- Keeps a paper web from wandering sideways on an idle roller at the top of a packing machine.
- The web is 160 mm wide and may float 1 mm each way. It runs at about 5 m/min.
- The aluminium roller is 32 mm across and 180 mm long. Measured from its middle, its ends are at 90 mm.
- The last 8 mm at each end are bored to 26 mm for a ball bearing, so only 3 mm of wall is left there. The bearing's fit must not change.
- Side force from the web is a few newtons.
- Indoors, damp air, no milk.
- Two on each roller, 24 a year.

With 1 mm of float, the inner face has to stand 81 mm from the roller's middle. That leaves 9 mm to the roller's end, and the flange takes 6 of them.

It then sits over the bearing seat, where the wall is 3 mm. A shrunk ring or a set screw would squeeze the bearing. So the bore is 32.1 mm, which leaves 0.05 mm all round for adhesive, and the web's few newtons ask no more.

An outside of 44 mm stands 6 mm above the roller. Both outer edges are broken by 0.5 mm, so they do not nick the web.

The bore's edges are square. Broken by 0.5 mm like the outer ones, they would miss the need: the paper is 0.3 mm thick and would slip 0.25 mm under the flange, so it would float 1.25 mm and its edge could catch as it leaves the roller. They are deburred by 0.1 mm at most, which with the 0.05 mm for adhesive still leaves half the paper's thickness against the flat face.

Turned from aluminium bar, it matches the roller, grows with it when warm and adds little weight to turn.

The model, in CadQuery:

```python
"""Roller flange. z = 0 is its inner face, 81 mm from the roller's middle, and z runs outward."""

import cadquery as cq

ROLLER_D = 32

# the bore's edges are square, so that the paper cannot slip under; deburr them by 0.1 at most
r, q, lead = 22, (ROLLER_D + 0.1) / 2, 0.5

result = (
    cq.Workplane("XY")
    .circle(r)
    .extrude(6)
    .edges()
    .chamfer(lead)
    .faces("<Z")
    .workplane(origin=(0, 0, 0))
    .hole(2 * q)
)
```
